This block carries the gas and all other pieces of a flow controller, 4,000 a year, with clean dry gas at 0.5 MPa (0.75 on test) and 300 N across pipe ends at x ±69. From the point on the foot midway between the pipe ends, x downstream and gas axis at z 12, an inlet flange meets x −35 on M4 at y ±12.5, z 4.7 and 19.3, and closes a Ø16.95 stack reaching x 7.05; a 9/16-18 fitting with 12 × 2 O-ring enters at x 45, and case halves 33 apart take M3 at x ±28.5, z 8.5. On top, at z 24, sit a Ø24 × 1 sensor (x −8.5, taps 12 apart, key 2.8 wide reaching 13.9 upstream, M3 at ±11, ±11.5) and a valve (x 24, Ø17 × 4 chamber, Ø5 seat, M3 at ±9.2 square); flange, sensor and valve seal on 18 × 1.5 O-rings, and M4 screws hold the foot.

With holes in all six faces and O-rings on three, I mill the body from 316L bar, 80 × 33 × 24 mm. Every passage is a straight hole from an outside face, closed by a piece that is there anyway, so there are no plugs.

The inlet bore is 17 mm for the stack, then 14, then a 6 mm passage that ends under the valve seat. Gas crosses the chamber and falls through a 4 mm hole at x 30 into the outlet.

Two 1.6 mm taps and a channel 3 wide and 0.25 deep lead gas under the sensor. The sensor's pocket is 0.95 deep, so its 1 mm rim stands 0.05 proud for clamping. Face grooves are 1.15 deep and squeeze the 1.5 mm cord by 23%. The sensor's groove still leaves 1.4 mm of metal over the inlet bore.

The foot holes lie on 36 × 22 mm, which puts them beside the bore instead of under it.

The model, in CadQuery:

```python
"""Flow body."""

from math import radians, tan
import cadquery as cq

LENGTH = 90
WIDTH = 37
END, SIDE = LENGTH / 2, WIDTH / 2
WALL = 2
PITCH = {2: 0.4, 3: 0.5, 4: 0.7}
FLANGE_T, BODY_H = 10, 24
AXIS_Z = BODY_H / 2
BODY_X, BODY_Y = FLANGE_T - END, SIDE - WALL
FLANGE_SCREWS = [(y, AXIS_Z + z) for y in (-12.5, 12.5) for z in (-7.3, 7.3)]
FOOT_HOLES = [(x, y) for x in (-18, 18) for y in (-11, 11)]  # M4, from below
LOW_SCREW_X, LOW_SCREW_Z = 28.5, 8.5
TAP_FLANGE, TAP_TOP, TAP_SIDE, TAP_FOOT = 5.3, 5.8, 4.8, 6
GLAND_D, GLAND_H = 21, 1.15  # room for a face O-ring 18 x 1.5, squeezed 23%
STUD_D = 14.29
STUD_PITCH = 1.411
STUD_DRILL = 12.9
NECK_L = 2.8
PORT_GLAND_D = 15
PORT_MOUTH = 15.6
PORT_TAP = 11.7
SCREENS = 3
INLET_BORE = 17
SCREEN_T = 0.35
SPACER_L = 4
WAVE_H = 1
ELEMENT_L = 28
ELEMENT_X = BODY_X + SCREENS * (SCREEN_T + SPACER_L)
INLET_L = ELEMENT_X + ELEMENT_L + WAVE_H - BODY_X
PLENUM_D, PLENUM_L, PASSAGE_D = 14, INLET_L + 2, 6
SENSOR_X, BYPASS_SPAN, BYPASS_D, BYPASS_L, CHANNEL_W, CHANNEL_H, GROOVE_W = -8.5, 12, 1.6, 5, 3, 0.25, 2
CELL_D = 24
CELL_RIM = 1
CELL_KEY = 12.5
CELL_POCKET, CELL_DEPTH = CELL_D + 0.2, CELL_RIM - 0.05  # the rim stands proud, so the clamp nips it
CLAMP_SCREWS = [(x, y) for x in (-11, 11) for y in (-11.5, 11.5)]
CELL_Z = BODY_H - CELL_DEPTH
VALVE_X = 24
CHAMBER_D, CHAMBER_H, DRAIN_D, DRAIN_X = 17, 4, 4, VALVE_X + 6
OUTLET_L = END - DRAIN_X + 1
SEAT_SHANK = 5
SEAT_PILOT, SEAT_MOUTH, SEAT_REAMED = SEAT_SHANK - 0.2, SEAT_SHANK + 0.4, BODY_H - AXIS_Z - 1
GUIDE_SCREWS = [(x, y) for x in (-9.2, 9.2) for y in (-9.2, 9.2)]
TOP_SCREW_X, TOP_SCREW_Z = 38.5, 91.5
CASE_SCREWS = [(s * x, z) for x, z in ((LOW_SCREW_X, LOW_SCREW_Z), (TOP_SCREW_X, TOP_SCREW_Z)) for s in (-1, 1)]


def facing(at, out):
    """A workplane whose normal points along out, with y up on the upright faces."""
    x_dir = (1, 0, 0) if out[2] else (-out[1], out[0], 0)
    return cq.Workplane(cq.Plane(at, x_dir, out))


def turned(place, *corners):
    """A round piece from (diameter, z) corners, at each point of place."""
    piece = (
        cq.Workplane("XZ")
        .polyline([(d / 2, z) for d, z in corners])
        .close()
        .revolve(360, (0, 0), (0, 1))
        .val()
    )
    return place.eachpoint(lambda loc: piece.moved(loc), True)


def bore(place, d, depth):
    """A flat-bottomed hole."""
    return turned(place, (0, 0), (d, 0), (d, -depth), (0, -depth))


def countersink(place, d, angle):
    return turned(place, (0, 0), (d, 0), (0, -d / 2 / tan(radians(angle / 2))))


def point_depth(d, depth):
    return depth + d / 2 * tan(radians(20))


def drill(place, d, depth):
    """A blind hole with its 140 degree point."""
    return turned(place, (0, 0), (d, 0), (d, -depth), (0, -point_depth(d, depth)))


def core_depth(depth, pitch):
    return round(depth + 1.6 * pitch, 1)


def tap(place, d, depth):
    core, deep = d - PITCH[d], core_depth(depth, PITCH[d])
    return turned(
        place, (0, 0), (d, 0), (d, -depth), (core, -depth), (core, -deep), (0, -point_depth(core, deep))
    )


body = cq.Workplane("XY").box(END - BODY_X, 2 * BODY_Y, BODY_H, centered=(False, True, False)).translate((BODY_X, 0, 0))

# inlet bore
inlet = facing((BODY_X, 0, AXIS_Z), (-1, 0, 0))
body = (
    body.cut(bore(inlet, GLAND_D, GLAND_H))
    .cut(bore(inlet, INLET_BORE, INLET_L))
    .cut(drill(inlet, PLENUM_D, PLENUM_L))
    .cut(drill(inlet, PASSAGE_D, VALVE_X - BODY_X))
)

# outlet port
outlet = facing((END, 0, AXIS_Z), (1, 0, 0))
body = (
    body.cut(bore(outlet, PORT_GLAND_D, NECK_L))
    .cut(countersink(outlet, PORT_MOUTH, 60))
    .cut(bore(outlet, STUD_D, PORT_TAP))
    .cut(drill(outlet, STUD_DRILL, core_depth(PORT_TAP, STUD_PITCH)))
    .cut(drill(outlet, PASSAGE_D, OUTLET_L))
)

# valve chamber
valve = cq.Workplane("XY", origin=(VALVE_X, 0, BODY_H))
body = (
    body.cut(bore(valve, GLAND_D, GLAND_H))
    .cut(bore(valve, CHAMBER_D, CHAMBER_H))
    .cut(bore(valve, SEAT_SHANK, SEAT_REAMED))
    .cut(drill(valve, SEAT_PILOT, BODY_H - AXIS_Z))
    .cut(countersink(valve.workplane(offset=-CHAMBER_H), SEAT_MOUTH, 90))
    .cut(drill(cq.Workplane("XY", origin=(DRAIN_X, 0, BODY_H)), DRAIN_D, BODY_H - AXIS_Z))
)

# sensor pocket and taps
sensor = cq.Workplane("XY", origin=(SENSOR_X, 0, BODY_H))
body = body.cut(bore(sensor, CELL_POCKET, CELL_DEPTH)).cut(
    drill(sensor.rarray(BYPASS_SPAN, 1, 2, 1), BYPASS_D, BYPASS_L)
)

floor = (SENSOR_X, 0, CELL_Z)
# notch for the cell's key
notch = cq.Workplane("XY", origin=floor).center(-CELL_KEY / 2, 0).slot2D(CELL_KEY + CHANNEL_W, CHANNEL_W).extrude(CELL_DEPTH)
# bypass channel
channel = cq.Workplane("XY", origin=floor).slot2D(BYPASS_SPAN + CHANNEL_W, CHANNEL_W).extrude(-CHANNEL_H)
# seal groove
groove = cq.Workplane("XY", origin=floor).circle(GLAND_D / 2).circle(GLAND_D / 2 - GROOVE_W).extrude(-GLAND_H)
body = body.cut(notch).cut(channel).cut(groove)

body = (
    body.cut(tap(facing((BODY_X, 0, 0), (-1, 0, 0)).pushPoints(FLANGE_SCREWS), 4, TAP_FLANGE))
    .cut(tap(valve.pushPoints(GUIDE_SCREWS), 3, TAP_TOP))
    .cut(tap(sensor.pushPoints(CLAMP_SCREWS), 3, TAP_TOP))
)
for s in (-1, 1):
    body = body.cut(tap(facing((0, s * BODY_Y, 0), (0, s, 0)).pushPoints(CASE_SCREWS[:2]), 3, TAP_SIDE))
body = body.cut(tap(facing((0, 0, 0), (0, 0, -1)).pushPoints(FOOT_HOLES), 4, TAP_FOOT))

result = body
```
